- Main body of a suction pool cleaner: it joins two tubes to a valve chamber above the foot.
- Datum O: where the tubes' centre line, rising backwards at 45°, crosses the foot's vertical axis.
- Tubes: 30 mm outside, PVC, cemented; axes 22.5 mm above and below the centre line; ends 96 mm from O.
- Valve: a wedge 28.8 mm wide on a 4 × 35 mm cross pin, 79 mm up the line and 0.5 mm toward the upper tube. It shuts on flat seats 6 mm off the pin's axis, at 27° (upper) and 20° (lower) to the line.
- The wedge's carrier enters from below along the line; the head must trap the pin's ends.
- Foot: a cover 94 mm across meets a level face 16.5 mm below O. A disc with a 94.6 mm bore turns under that face.
- Screws, from the foot's axis, forward first: three 2.9 mm, biting 13 mm, at (-40, 0) and (26, ±31); two passing through at (16, ±37), up into the dolphin cover, which hides the chamber's front.
- Suction 0.3 bar; about 28 N on a seat, six times a second. Chlorine, sun.
- 30,000 a year.

The head has to be a pressure wall, two valve seats and two cement sockets at once, so I make it one ABS moulding with 3 mm chamber walls. ABS takes the cement and the thread-forming screws. The grade is UV-stabilised and chlorine-resistant, as plain ABS goes brittle in the sun.

The chamber narrows toward the pin, and its roof and back wall are the seats. Its front runs along the tubes, so one slide draws the whole chamber downward. A second slide forms both sockets, 22 mm deep and 30.1 mm across at the seat, opening with draft toward the mouth. Two pads inside leave 0.3 mm at each end of the valve pin and keep it from creeping out.

A 112 mm flange covers the disc's bore, with 7.7 mm of flat face round it. In front the chamber's mouth cuts through that face, and the wedge's carrier completes it. The screw holes lie at 45° to both slides, so they are drilled in a jig afterwards: 2.3 mm pilots 14.5 mm deep for the foot, 3.2 mm clearance holes for the other two. Three fins stand behind the chamber.

The model, in FreeCAD:

```python
"""Head. The origin is O; Z runs up the tubes' centre line and X toward the upper tube. LEVEL is the foot's frame: Z vertical, X forward, its origin 23 mm below O."""

import FreeCAD as App
import Part
from FreeCAD import Vector
import math


def raised(z):
    """The XY plane, at that height."""
    return App.Placement(Vector(0, 0, z), App.Rotation())


def across(x):
    """The YZ plane, that far along X."""
    return App.Placement(Vector(x, 0, 0), App.Rotation(Vector(1, 1, 1), 120))


DRAFT = 0.6  # degrees, on the deep faces of the mouldings
LEAN, AXIS_Z = 45, 23  # the tubes' centre line: its angle, and its height over the disc's centre
PILOT_D = 2.3
CLEAR_D = 3.2
SOLE = 12  # height of the foot's frame over the pool floor; it cancels out in LEVEL
FOOT_SCREWS, DOLPHIN_SCREWS = [(-40, 0), (26, 31), (26, -31)], [(16, 37), (16, -37)]
HEAD_WALL = 3
FLANGE_R, FLANGE_Z, FLANGE_T, FLANGE_EDGE = 56, 6.5, 3, 1
CHEEK_Y, CHEEK_LEAN = 29, 0.1  # half width on the flange, and what it loses a mm of height
PIVOT_X, PIVOT_Z, APEX_R = 0.5, 79, 6  # valve pin
UPPER_SEAT, LOWER_SEAT = 27, 20  # angles of the chamber's roof and back to the tubes
FRONT_X = 36.5  # front wall under the dolphin cover
SOCKET_TOP, SOCKET_DEPTH, SOCKET_R = 118, 22, 17.7
TOE_BLEND, TOE_Z = 4, 58  # the upper socket's toe flows into the roof; above it they meet in a crease
DUCT_FLOORS = {1: 35, -1: 32}  # where the upper and the lower duct end
FINS = [(38, 82, 25), (27, 70, 26), (17, 58, 27)]  # height, reach behind the disc's axis, half width
GILLS = [96, 103, 110, 116.8]
CREASE = [(-27, 17), (-15, 34), (2, 46)]  # from the side
VALVE_PIN_L = 35
NOTCH_W, NOTCH_Z = 3, -53.5  # notch in the mouth of the chamber, for the gate mark on the wedge's carrier
TUBE_D = 30
TUBE_X = 22.5
CEMENT = 0.1
FOOT = raised(SOLE)
BODY = FOOT * raised(AXIS_Z) * App.Placement(Vector(), App.Rotation(Vector(0, 1, 0), -LEAN))
LEVEL = BODY.inverse() * FOOT
XZ = App.Placement(Vector(), App.Rotation(Vector(1, 0, 0), 90))


def cos(angle):
    return math.cos(math.radians(angle))


def tan(angle):
    return math.tan(math.radians(angle))


def taper(length):
    """What a face of that length leans by its draft."""
    return abs(length) * tan(DRAFT)


def placed(shape, place):
    return shape.transformed(place.toMatrix())


def above(plane):
    """All the space over a plane that the head can reach."""
    return placed(Part.makeBox(400, 400, 400, Vector(-200, -200, 0)), plane)


def outline(points, plane=raised(0)):
    """A face through corners (x, y), or (x, y, radius) where they are rounded."""
    corners = []
    for i, p in enumerate(points):
        corner = Vector(p[0], p[1], 0)
        if len(p) > 2 and p[2]:
            before, after = points[i - 1], points[(i + 1) % len(points)]
            a = (Vector(before[0], before[1], 0) - corner).normalize()
            b = (Vector(after[0], after[1], 0) - corner).normalize()
            half = a.getAngle(b) / 2
            reach = p[2] / math.tan(half)
            middle = (a + b).normalize() * (p[2] / math.sin(half) - p[2])
            corners.append([plane.multVec(corner + v) for v in (a * reach, middle, b * reach)])
        else:
            corners.append([plane.multVec(corner)])
    edges = []
    for corner, following in zip(corners, corners[1:] + corners[:1]):
        if len(corner) == 3:
            edges.append(Part.Arc(*corner).toShape())
        edges.append(Part.LineSegment(corner[-1], following[0]).toShape())
    return Part.Face(Part.Wire(edges))


def mirrored(points):
    """Half an outline, completed across its first axis."""
    return [*points, *((p[0], -p[1], *p[2:]) for p in reversed(points) if p[1])]


def turned(points, at=(0, 0)):
    """A body of revolution about Z, from corners (radius, z)."""
    return outline(points, XZ).revolve(Vector(0, 0, 0), Vector(0, 0, 1), 360).translated(Vector(at[0], at[1], 0))


def block(at, length, width, tip, root, corner=1):
    """A drafted pad or pocket: length by width at the height tip, and larger toward root."""
    ends = [outline(mirrored([(length / 2 + s, width / 2 + s, corner + s), (-length / 2 - s, width / 2 + s, corner + s)]), raised(z)) for z, s in ((tip, 0), (root, taper(root - tip)))]
    return Part.makeLoft([e.OuterWire for e in ends], True, True).translated(Vector(at[0], at[1], 0))


def rib(points, thick, plane):
    """A plate with that half outline, thickest at y = 0 and drafted toward both sides."""
    reach = max(p[1] for p in points) + 1
    edge = thick / 2 - taper(reach)
    lens = outline([(0, thick / 2), (reach, edge), (reach, -edge), (0, -thick / 2), (-reach, -edge), (-reach, edge)], across(-300))
    plate = outline(mirrored(points), raised(-thick)).extrude(Vector(0, 0, 2 * thick))
    return placed(plate.common(lens.extrude(Vector(600, 0, 0))), plane)


def chamber(inset):
    """The wedge-shaped valve chamber, that far inside its skin. Its front runs along the tubes, so that one core draws it"""
    reach, crown, front = APEX_R + HEAD_WALL - inset, 0 if inset else 0.4, FRONT_X - inset
    knee = PIVOT_Z - (front - PIVOT_X - reach / cos(UPPER_SEAT)) / tan(UPPER_SEAT)
    wires = []
    for z, corner in ((PIVOT_Z + reach + 0.4, 4.5), (knee, 9), (-70, 15)):
        x1 = min(PIVOT_X + reach / cos(UPPER_SEAT) + (PIVOT_Z - z) * tan(UPPER_SEAT), front + taper(knee - z))
        x0 = PIVOT_X - reach / cos(LOWER_SEAT) - (PIVOT_Z - z) * tan(LOWER_SEAT)
        y0, y1 = (CHEEK_Y - inset - CHEEK_LEAN * (LEVEL.inverse().multVec(Vector(x, 0, z)).z - FLANGE_Z - FLANGE_T) for x in (x0, x1))
        corners = [(x1, y1, corner - inset), (x0, y0, 4 - inset)]
        wires.append(outline(mirrored([(x1 + crown, 0), *corners, (x0 - crown, 0)] if crown else corners), raised(z)).OuterWire)
    return Part.makeLoft(wires, True, True)


def gate_notch():
    return block((FRONT_X - HEAD_WALL, 0), NOTCH_W, NOTCH_W, NOTCH_Z, NOTCH_Z - 10, 0.5)


def duct(side):
    """Tube socket, and the way from it down to the valve seat."""
    r, seat = TUBE_D / 2 + CEMENT / 2, SOCKET_TOP - SOCKET_DEPTH
    mouth = r + taper(SOCKET_DEPTH)
    return turned([(0, DUCT_FLOORS[side]), (12, DUCT_FLOORS[side], 2), (r - 1.3, seat), (r, seat), (mouth, SOCKET_TOP - 0.6), (mouth + 0.6, SOCKET_TOP), (mouth + 0.6, SOCKET_TOP + 1), (0, SOCKET_TOP + 1)], (side * TUBE_X, 0))


def flange_top(y):
    return FLANGE_Z + FLANGE_T + 0.2 - taper(y)


def crease():
    """The fine bead that sweeps down each cheek."""
    points = [Vector(x, 40, z) for x, z in CREASE]
    width = Vector(0.8, 0, -0.8)
    arc = Part.Arc(*points).toShape()
    start, end = (Part.LineSegment(p, p + width).toShape() for p in (points[0], points[-1]))
    band = Part.Face(Part.Wire([arc, end, arc.translated(width), start]))
    y = [CHEEK_Y + 0.35 - CHEEK_LEAN * (z - FLANGE_Z - FLANGE_T) for z in (0, 80)]
    cheeks = outline([(-y[0], 0), (y[0], 0), (y[1], 80), (-y[1], 80)], across(-50))
    return band.extrude(Vector(0, -80, 0)).common(cheeks.extrude(Vector(100, 0, 0)))


def blended_toe(skin, socket):
    """The chamber's skin with the upper socket, blended where they meet."""
    body = skin.common(above(LEVEL * raised(FLANGE_Z))).fuse(socket)
    seam = []
    for e in body.Edges:
        middle = Part.Vertex(e.valueAt((e.FirstParameter + e.LastParameter) / 2))
        if all(middle.distToShape(s.Shells[0])[0] < 0.002 for s in (skin, socket)):
            seam.append(e)
    return body.makeFillet(TOE_BLEND, seam)


def moulded_head():
    roof = outline([(0, flange_top(0)), (60, flange_top(60)), (60, 0), (-60, 0), (-60, flange_top(60))], across(-60))
    flange = turned([(0, FLANGE_Z), (FLANGE_R - FLANGE_EDGE, FLANGE_Z), (FLANGE_R, FLANGE_Z + FLANGE_EDGE), (FLANGE_R, FLANGE_Z + 1.8), (FLANGE_R - 2, FLANGE_Z + 2.8), (FLANGE_R - 8, FLANGE_Z + 4), (0, FLANGE_Z + 4)]).common(roof.extrude(Vector(120, 0, 0)))
    sockets = [turned([(0, z - 4), (14.7, z - 3, 3), (SOCKET_R, SOCKET_TOP - SOCKET_DEPTH), (SOCKET_R, SOCKET_TOP, 0.8), (0, SOCKET_TOP)], (side * TUBE_X, 0)) for side, z in DUCT_FLOORS.items()]
    fins = [rib([(-15, 0), (-15, half - 1.5), (0.6 - reach, half, 11), (-reach, 0)], 3, LEVEL * raised(z)) for z, reach, half in FINS]
    gills = [rib([(TUBE_X, 0), (TUBE_X - 1, 14.5), (-TUBE_X, SOCKET_R + 0.7, 3), (-TUBE_X - 9, 14), (-TUBE_X - 10, 0)], 2, raised(z)) for z in GILLS]
    gills.append(rib([(6, 0), (5.5, 18), (-5, 18), (-5.5, 0)], 1.6, raised(PIVOT_Z + APEX_R + HEAD_WALL)))
    stay = rib([(38.5, 0), (38.9, 21), (62, 21, 4), (72, 0)], 2.2, App.Placement(Vector(-33, 0, 0), App.Rotation(Vector(0, 1, 0), -90)))
    skin = chamber(0)
    upper = above(raised(TOE_Z))
    head = blended_toe(skin, sockets[0]).cut(upper)
    head = head.multiFuse([part.common(upper) for part in (skin, sockets[0])])
    head = head.multiFuse([placed(flange, LEVEL), sockets[1], *fins, *gills, stay])
    head = head.fuse(placed(crease(), LEVEL))
    head = head.fuse(Part.makeBox(TUBE_X, 2.4, GILLS[-1] - PIVOT_Z, Vector(-TUBE_X / 2, -1.2, PIVOT_Z)))  # web between the sockets
    head = head.fuse(placed(block((FOOT_SCREWS[0][0] + 4, 0), 14, 5.8, 25, FLANGE_Z + 1, 2.6), LEVEL))  # bosses of the foot screws
    head = head.multiFuse([placed(block((x, 15.5), 5.4, 16, -1.1 * y, -0.7 * y, 2), LEVEL * XZ) for x, y in FOOT_SCREWS[1:]])
    for hollow in (chamber(HEAD_WALL), gate_notch(), duct(1), duct(-1)):
        head = head.cut(hollow)
    return head.multiFuse([block((PIVOT_X, side * (VALVE_PIN_L / 2 + 1.6)), 4, 2.6, PIVOT_Z - 2.5, PIVOT_Z + APEX_R + 1, 0.6) for side in (1, -1)])  # pads that trap the valve pin


HEAD_HOLES = [*((at, PILOT_D, 14.5) for at in FOOT_SCREWS), *((at, CLEAR_D, 5) for at in DOLPHIN_SCREWS)]  # place, size, depth

head = moulded_head()
for at, d, depth in HEAD_HOLES:  # drilled, as they lie aslant to the slides
    head = head.cut(placed(turned([(0, FLANGE_Z - 1), (d / 2, FLANGE_Z - 1), (d / 2, FLANGE_Z + depth - 0.3 * d), (0, FLANGE_Z + depth)], at), LEVEL))

result = head.removeSplitter()
Part.show(result)
```
